- Houses the vertical axis of a dispensing head and rides on a cross carriage.
- Datum: the body's middle and its front rail seat, seen from the front.
- Carriage behind: M5 threads 37 mm left and right, 42.5 mm up and 54.5 mm down; 5 mm dowels 15 mm left at the same heights.
- Rail: 12 mm, 220 mm long, M3 screws at 25 mm pitch, 22 mm to the right.
- Belt wheels 12 mm left, 108 mm up and down. Upper motor from behind: pilot 38.1 mm, M4 screws on a 47.14 mm square. Lower tensioner: two M4 screws, same spacing.
- The slide is 164 mm long, travels 100 mm and meets an 8 mm buffer at each end. It reaches sideways over the body 37 mm ahead of the seat; nearer in, it is 78 mm wide.
- End plates take M5 screws, 38 mm right and 22 mm left.
- Home switch at the upper end: its 3 mm lead passes through to the back, 72 mm up and 38 mm left.
- Load: 8.5 kg, 100 mm ahead; belt pull 109 N. 200 a year.

Slide, travel and two buffers add up to 164 + 100 + 16 = 280 mm, the body's length. The section is a channel 96 mm wide. Its 10 mm web carries rail, wheels and motor. Its 5 mm walls stiffen it and screen the belt. They stand 36 mm high, 1 mm under the slide's arms, and 86 mm apart, so the slide's inner part has 4 mm at each side.

The overhanging load makes 8.5 × 9.81 × 0.1 = 8.3 N m, which a flat plate alone would pass on as bending; the walls take it.

I mill it from 6061 plate. Rail seat, walls' insides, screw holes and both 38.2 mm wheel openings are cut from the front together. The seat has no shoulder, and the rail's holes leave its M3 screws about 0.4 mm of play. So the rail is pushed against a 15 mm parallel laid along the right wall before they are tightened; then belt and rail run parallel. The M5 screws to the carriage sink 6 mm into the web and their heads clear the slide. The dowel holes put the body back square after service. The ends are tapped in the web, 13 mm deep, and the whole is anodised.

The model, in OpenSCAD:

```openscad
// Z body, lying on its back: from the brief's datum, X points up, Y to the left and Z to the front.

$fn = 96;
eps = 0.01;

function grid(first, second) = [for (a = first, b = second) [a, b]];
function pair(half, middle = 0) = [middle - half, middle + half];
function row(count, pitch, middle = 0) =
    [for (k = [0 : count - 1]) middle + (k - (count - 1) / 2) * pitch];

CLEAR_M5 = 5.5;
CLEAR_M6 = 6.6;
SINK_D = 9.5;
SINK_DEPTH = 6;
DOWEL_SLIP = 5.03;
WEB = 10;
WALL_W = 36;
MOTOR_PILOT = 38.1;
MOTOR_BOLT = 23.57;
BEAM_Z = 1107;
BELT_V = 12;  // from the middle; plus is to the left
RAIL_V = -22;
Z_MID = 1113;
Z_HALF = 140;
Z_SPAN = 108;
Z_BODY_V = 48;
Z_WALL = 5;
Z_RAIL_U = row(9, 25);
Z_MOUNT_SCREWS = grid(pair(37), pair(48.5));
Z_MOUNT_DOWELS = [[-15, -48.5], [-15, 48.5]];
Z_END_SCREWS = grid([-38, 22], [-WEB / 2]);
END_SCREW_DEPTH = 13;

function from_x_axis(spots) = [for (s = spots) [BEAM_Z - Z_MID + s[1], -s[0]]];

// Holes down from the web's front face, z = 0; right through unless a depth is given.
module holes(spots, d, depth = WEB + eps) {
    for (spot = spots)
        translate([spot[0], spot[1], -depth])
            cylinder(d = d, h = depth + eps);
}

module sunk_holes(spots) {
    holes(spots, CLEAR_M5);
    holes(spots, SINK_D, SINK_DEPTH);
}

// Tapped holes for the motor at one end of a belt and for the idler plate at the other.
function motor_holes(span, v) =
    grid(concat(pair(MOTOR_BOLT, span), [-span]), pair(MOTOR_BOLT, v));

module belt_seats(span, v) {
    holes(grid(pair(span), [v]), MOTOR_PILOT + 0.1);
    holes(motor_holes(span, v), 4);
}

module end_holes() {
    for (side = [-1, 1], spot = Z_END_SCREWS)
        translate([side * (Z_HALF - END_SCREW_DEPTH), spot[0], spot[1]])
            rotate([0, side * 90, 0])
                cylinder(d = 5, h = END_SCREW_DEPTH + eps);
}

module channel() {
    inner = Z_BODY_V - Z_WALL;
    translate([-Z_HALF, 0, 0])
        rotate([90, 0, 90])
            linear_extrude(2 * Z_HALF)
                polygon([
                    [-Z_BODY_V, -WEB], [Z_BODY_V, -WEB],
                    [Z_BODY_V, WALL_W], [inner, WALL_W], [inner, 0],
                    [-inner, 0], [-inner, WALL_W], [-Z_BODY_V, WALL_W]
                ]);
}

difference() {
    channel();
    belt_seats(Z_SPAN, BELT_V);
    holes(grid(Z_RAIL_U, [RAIL_V]), 3);
    holes([[Z_SPAN - 36, 38]], CLEAR_M6);  // the switch's lead
    sunk_holes(from_x_axis(Z_MOUNT_SCREWS));
    holes(from_x_axis(Z_MOUNT_DOWELS), DOWEL_SLIP);
    end_holes();
}
```
